This is the visible cloth of a lamp shade, with upright pleats all round, lit from inside by a 60 W bulb. It lies on a translucent plastic cone.

Measured from the shade's lower rim, the cone runs from z = 1.9 to z = 148.5. Its outer radius is 149.9 mm at z = 0 and shrinks by 0.414 mm per mm of height. Cloth bands will cover the lowest and the highest 12 mm of the shade, outside and inside, and must hide the raw edges. They fold round a 3 mm wire ring inside each rim of the cone, centred at z = 1.9 and z = 148.1. The joint in the cloth should look like part of the pleating.

The shade hangs in dry rooms and gets dusted. It carries no load but its own weight. 3,000 are needed each year.

The cone is much narrower at the top, so pleats of constant width cannot run from rim to rim. The circle is divided into 108 equal parts instead, and each pleat tapers from about 8.6 mm at the bottom to 5.2 mm at the top.

The cloth is 0.4 mm thick and lies in a single layer everywhere but at its joint, so the light stays even. Each pleat has a broad rounded crest, 65 per cent of its width, and a narrow fold that touches the cone. The folds are the glue lines. The crests stand 2.2 mm off the cone, enough to throw a shadow line.

One pleat has double width and takes the place where the ends of the cloth lap, which makes 107 pleats in all. The lap is two layers thick, which the program does not draw, and it shows as a darker strip when the lamp is lit. A strip across the broad crest would not look like part of the pleating, so the lap must be trimmed to lie wholly in this pleat's narrow fold, which is 3.0 mm wide at the bottom and 1.8 mm at the top. There it reads as one more fold line. The cloth is laid into the folds of a fluted cone and trimmed at z = 3 and z = 147. The bands then cover 9 mm of it at each rim, and the raw edges stay clear of the fold round the wire.

CAD program (CadQuery, mm):

```python
"""Pleated cover."""

from math import cos, radians, sin, tan
import cadquery as cq

SHADE_H = 150
SHADE_R = 149.5
SLOPE = 22.5
CLOTH_T, BACKING_T = 0.4, 0.4
PLEATS, PLEAT_H, CREST = 108, 2.2, 0.65  # CREST: the share of a pleat that bulges outward
LAP_AT = 42  # the cloth's ends lap in one pleat of double width
BAND_H = 12


def cone(z, off=0):
    """Radius at height z of the cone that lies `off` outside the backing's inner face."""
    return SHADE_R - z * tan(radians(SLOPE)) + off / cos(radians(SLOPE))


def pleated_cone(low, high, grow=0):
    """All that lies inside the cloth between two heights: broad crests and narrow folds."""
    sections = []
    for z in (low, high):
        def spot(pleat, lift):
            r = cone(z, BACKING_T + lift * PLEAT_H)
            angle = radians(LAP_AT + 360 * pleat / PLEATS)
            return r * cos(angle), r * sin(angle)

        outline = cq.Workplane("XY", origin=(0, 0, z)).moveTo(*spot(0, 1 - CREST))
        start = 0
        for end in range(2, PLEATS + 1):
            fold = end - 1 + CREST
            outline = (
                outline
                .threePointArc(spot((start + fold) / 2, 1), spot(fold, 1 - CREST))
                .threePointArc(spot((fold + end) / 2, 0), spot(end, 1 - CREST))
            )
            start = end
        outline = outline.close()
        if grow:
            outline = outline.offset2D(grow / cos(radians(SLOPE)), "intersection")
        sections.append(outline.val())
    return cq.Workplane(obj=cq.Solid.makeLoft(sections, True))


# laid over a fluted cone in one layer, where the trade gathers a flat strip by hand
low, high = BAND_H / 4, SHADE_H - BAND_H / 4
cover = pleated_cone(low, high, CLOTH_T).cut(pleated_cone(low, high))

result = cover
```
